A solenoid plunger in a gas valve must move without rubbing, so it hangs on two identical flat springs, 12 mm apart on its axis. Please design that spring.

From the axis outwards: the hub fits a 4.97 mm stem and is clamped between faces 7 mm across. The rim fits a 17 mm bore and is clamped by rings of 15 mm bore or more. Only the space between 7 and 15 mm is free to flex.

The plunger lifts 0.6 mm from the flat position and may turn slightly as it does; both springs lie the same way up. Together they may resist with no more than 1.5 N at full lift, because a hot coil on a low supply has no more to spare. Sideways they must hold the plunger inside a 0.25 mm gap all round. They work in clean, dry gas at −10 to 60 °C. With two in each valve, that makes 8,000 a year.

The spring has to be soft along the axis and stiff across it, which suits a thin disc with spiral arms. Three slots, each 0.5 mm wide and sweeping 200°, leave three arms about 1.4 mm wide.

I estimate 1.2 N/mm along the axis, so the pair asks 2 × 1.2 × 0.6 = 1.4 N at full lift. Stiffness goes with the cube of thickness: at 0.2 mm instead of 0.1 mm the pair would ask eight times that, and the coil could not open the valve fully. Across the axis the arms work edge-on and are hundreds of times stiffer.

The slots run from 7.3 to 14.8 mm diameter, just inside the free zone, so no clamp touches an arm. The 5 mm bore and 16.97 mm rim fit closely and centre the plunger.

The material is 301 spring steel, since I expect some 770 MPa in the arms at full lift, still to be tested. Stamping suits 8,000 a year, and cutting bore and rim in one stroke keeps them concentric.

The part in build123d (millimetres):

```python
"""Guide spring. Three spiral arms: 1.2 N/mm along the axis and 800 N/mm across it. A pair, both the same way up, carries the plunger clear of tube and pole."""

from build123d import *

PLAY = 0.03
CHAMBER_D = 17
STEM_D = 5
LEAF_D = CHAMBER_D - PLAY
LEAF_T = 0.1
SPIRAL_R, SPIRAL_RISE, SPIRAL_SWEEP, SPIRAL_W = 3.9, 3.25, 200, 0.5
UP = (Align.CENTER, Align.CENTER, Align.MIN)


def tube(d, bore, length):
    with BuildPart() as ring:
        Cylinder(d / 2, length, align=UP)
        Hole(bore / 2)
    return ring.part


def spiral_slots():
    points = [Vector(SPIRAL_R + SPIRAL_RISE * k / 4, 0).rotate(Axis.Z, SPIRAL_SWEEP * k / 4) for k in range(5)]
    with BuildLine() as spiral:
        inner = ThreePointArc(points[:3])
        TangentArc(inner @ 1, points[-1], tangent=inner % 1)
    with BuildSketch() as slots:
        with PolarLocations(0, 3):
            SlotArc(spiral.wire(), SPIRAL_W)
    return slots.sketch


slots = spiral_slots()
with BuildPart() as spring:
    add(tube(LEAF_D, STEM_D, LEAF_T))
    extrude(slots, LEAF_T, both=True, mode=Mode.SUBTRACT)

result = spring.part
```
